Eight of these rollers guide and carry the rubber tracks of a 1,300 kg slope mower, which makes 1,200 a year. Each turns on two ball bearings 25 × 52 × 15, whose inner faces lie 28 mm either side of the roller's middle, against an axle shoulder 31 mm in diameter. Shaft seals 32 × 52 × 7 sit directly outside the bearings. The track's running face lies 88 mm from the axis; its guide lugs reach 26 mm inward from there and take up 34 mm either side of the middle. Frame plates stand 86 mm either side. Over two of the three lower rollers on each side, the track tensioner or the idler's arm runs lengthwise between the rims; it takes up as much as 34 mm either side of the middle and comes as near as 44 mm to the axis. A stone may put the whole machine's weight, 13 kN, on one roller, in mud and grit, at about 240 rpm.

Two rims must carry the track while the lugs pass between them. I make the roller 176 mm in diameter and 160 mm wide, which leaves 6 mm to each frame plate. The groove is 78 mm wide at the rims and 74 at its foot, so the lugs keep about 4 mm a side. Its 66 mm waist lies well below their tips, and 11 mm clear of the tensioner.

This shape, 1,200 times a year, suits a sand casting; turning it from solid would waste most of the bar. Ductile iron stands the knocks better than grey iron. The ends are dished, leaving webs about 10 mm thick, and the rims thicken toward them.

Only what needs accuracy is machined. Each end gets a 51.98 mm bore, 22 mm deep, for a light press on bearing and seal together. Between the seats a 44 mm cored bore clears the axle's shoulder.

The part in FreeCAD (millimetres):

```python
"""Track roller."""

import math
import FreeCAD as App
import Part
from FreeCAD import Vector

ROLLER_R = 88
ROLLER_W, LUG_WAY, ROLLER_WEB = 160, 76, 12  # the guide lugs pass between the two rims
ROLLER_HUB = LUG_WAY + 2 * ROLLER_WEB
BEARING_6205 = (25, 52, 15)
SEAL_W = 7
ROLLER_SEAT = ROLLER_HUB / 2 - SEAL_W - BEARING_6205[2]
PRESS = 0.02


def outline(points):
    """A closed outline in the XZ plane. Corners are rounded by their own third number; a negative one is a chamfer."""
    places = [Vector(point[0], 0, point[1]) for point in points]
    corners = []
    for k, point in enumerate(points):
        here, size = places[k], point[2] if len(point) > 2 else 0
        back, on = ((places[(k + step) % len(points)] - here).normalize() for step in (-1, 1))
        half = back.getAngle(on) / 2
        leg = size / math.tan(half) if size > 0 else -size
        crown = here + (back + on).normalize() * (size / math.sin(half) - size) if size > 0 else None
        corners.append((here + back * leg, crown, here + on * leg))
    edges = []
    for (start, crown, end), following in zip(corners, corners[1:] + corners[:1]):
        if crown is not None:
            edges.append(Part.Arc(start, crown, end).toShape())
        elif (end - start).Length > 1e-6:
            edges.append(Part.makeLine(start, end))
        if (following[0] - end).Length > 1e-6:
            edges.append(Part.makeLine(end, following[0]))
    return Part.Face(Part.Wire(edges))


def turned(profile):
    """A piece turned about z; the profile is (radius, z)."""
    return outline(profile).revolve(Vector(0, 0, 0), Vector(0, 0, 1), 360)


def mirrored(half):
    return half + [(r, -z, *corner) for r, z, *corner in half[::-1]]


def dish(r, pad):
    """The cast face of a wheel of radius r, from the machined pad round its bore out to its rim."""
    return [(pad, ROLLER_HUB / 2), (pad + 3, ROLLER_HUB / 2 - 2), (r - 12, ROLLER_HUB / 2 - 2, 5), (r - 8, ROLLER_W / 2)]


ROLLER_CORE, ROLLER_PAD, ROLLER_WAIST = 22, 35, [(ROLLER_R, LUG_WAY / 2 + 1), (33, LUG_WAY / 2 - 1, 5)]

seat, r = ROLLER_SEAT, (BEARING_6205[1] - PRESS) / 2

result = turned(mirrored([(ROLLER_CORE, seat), (r, seat), (r, ROLLER_HUB / 2, -0.8), *dish(ROLLER_R, ROLLER_PAD), (ROLLER_R, ROLLER_W / 2, -2), *ROLLER_WAIST]))
Part.show(result)
```
